- End stop inside an electric cylinder. It catches the piston if control is lost, and carries the parked rig.
- Datum: the fixed steel face above it, on the axis.
- A moving flat plate, 49 mm across with a 23 mm hole, first touches 20 mm below the datum.
- The space is bounded by a 50 mm bore outside and a fixed 21.8 mm sleeve inside, 13 mm long. Two opposite keyways, 8.3 mm wide and 3.2 mm deep, run the whole length of the bore.
- Run-in: 250 mm/s, with the motor pulling at up to 8.1 kN until it is cut off. The bearings behind bear about 14.6 kN.
- Parked: up to 1.34 kN, for days.
- Grease is present.
- 1,200 a year.

Grease rules out natural rubber, so the ring is NBR. Its plain shape can be cut from extruded tube, with no mould.

It fills the 20 mm between the faces and is 47 mm outside, 1.5 mm clear of the bore. It is glued to the steel face, or it would follow the plate down. Rubber keeps its volume, so it needs somewhere to go: the bore backs it outside, but for the two keyways, and it bulges inward. A 36 mm hole leaves 7 mm round the sleeve.

The ring's section is 717 mm² in a space of 1,645 mm² with the keyways, so it would fill that space at 20 x 717 / 1,645 = 9 mm high, after 11 mm of travel. At 90 Shore A I estimate that a run-in stops in about 8 mm, before it goes solid. The peak then comes close to what the bearings bear, so this has to be tested, and the ring looked over for cuts from the keyways' edges. Parked, the rubber sees 1.34 kN / 717 mm² = 1.9 MPa.

The part in FreeCAD (millimetres):

```python
"""Top bumper. z = 0 is its lower face, 20 mm below the datum."""

import FreeCAD as App
import Part
from FreeCAD import Vector

TOP_BUMPER = (47, 36, 20)  # outside, bore, thickness; 90 Shore A; backed by the barrel, it bulges inward and stops a run-in at full speed and thrust in about 8 mm


def ring(outside, inside, t):
    return Part.makeCylinder(outside / 2, t).cut(Part.makeCylinder(inside / 2, t))


result = ring(*TOP_BUMPER)
Part.show(result)
```
